This pipe takes exhaust gas of about 650 °C from a mower's engine up to its silencer, and is the silencer's only support. The datum is the centre of the engine's upward-facing port, which has a 32 mm opening. A separate flange, bored to suit, holds the pipe there. The silencer's socket, 38 mm in bore and 35 mm deep, goes over the pipe's top, whose centre is 266 mm up and 62 mm forward; there the axis leans forward by 20.5 degrees. The socket's clamp, with two M8 bolts, grips the pipe from 11 to 33 mm below the end and holds the silencer on. An M5 screw enters from behind, 22 mm below the end, to stop the socket turning. Silencer and shield weigh 3.7 kg, centred 333 mm up, 174 mm to the right and 105 mm forward, and see 5 g. The hood's edge leaves 45 mm round the axis. 100 a year.

Port and socket settle the tube: 38 mm outside and 32 mm inside, so the gas meets no step and the wall is 3 mm. Shaken fore and aft at 5 g, the silencer pushes with 180 N, 333 mm up. That is 60 N·m over 2,680 mm³, or 23 MPa, plus about 6 MPa of twist and 3 MPa from the overhanging weight, low enough for hot stainless 304. The thick wall also adds stiffness, which matters more for a weight on a stalk; its vibration must be checked on the running engine.

The pipe rises straight for about 86 mm, which leaves room for the flange and its screws. One bend of 20.5° then points it at the socket. The radius is 76 mm, twice the diameter.

A 5.1 mm hole at the back, 22 mm below the end, takes the locking screw. The pipe is bent, drilled, welded to its flange and given heat-proof paint.

The part in FreeCAD (millimetres):

```python
"""Exhaust pipe, in the mower's coordinates: its lower end, over the port's centre, is at (216, 108, 590); z is up, -y forward and +x left."""

import math
import FreeCAD as App
import Part
from FreeCAD import Vector

EXHAUST = [Vector(216, 108, 590), Vector(216, 108, 690), Vector(216, 46, 856)]
EXHAUST_D = 38
EXHAUST_WALL = 3
SADDLE_Z = (-33, -11)
SADDLE_CROWN = 24
LOCK_Z, LOCK_HOLE = sum(SADDLE_Z) / 2, 5.1  # a screw in the back of the socket enters the riser, so that the silencer can't work round


def bore(shape, d, at, way, depth):
    return shape.cut(Part.makeCylinder(d / 2, depth, at, way))


def pipe(points, d, bend, wall):
    path = bent_path(points, bend)
    way = points[1] - points[0]
    outer, inner = [
        path.makePipeShell([Part.Wire(Part.Circle(points[0], way, r).toShape())], True, False)
        for r in (d / 2, d / 2 - wall)
    ]
    return outer.cut(inner)


def bent_path(points, r):
    edges = []
    start = points[0]
    for before, at, after in zip(points, points[1:], points[2:]):
        u, v = (before - at).normalize(), (after - at).normalize()
        half = u.getAngle(v) / 2
        a, b = at + u * (r / math.tan(half)), at + v * (r / math.tan(half))
        middle = at + (u + v).normalize() * (r / math.sin(half) - r)
        edges += [Part.LineSegment(start, a).toShape(), Part.Arc(a, middle, b).toShape()]
        start = b
    return Part.Wire([*edges, Part.LineSegment(start, points[-1]).toShape()])


EXHAUST_WAY = (EXHAUST[2] - EXHAUST[1]).normalize()
ASTERN = EXHAUST_WAY.cross(Vector(1, 0, 0))  # square to the riser
LOCK_SEAT = EXHAUST[2] + ASTERN * SADDLE_CROWN + EXHAUST_WAY * LOCK_Z


def make_exhaust_pipe():
    p = pipe(EXHAUST, EXHAUST_D, 2 * EXHAUST_D, EXHAUST_WALL)
    return bore(p, LOCK_HOLE, LOCK_SEAT, ASTERN * -1, SADDLE_CROWN)


result = make_exhaust_pipe()
Part.show(result)
```
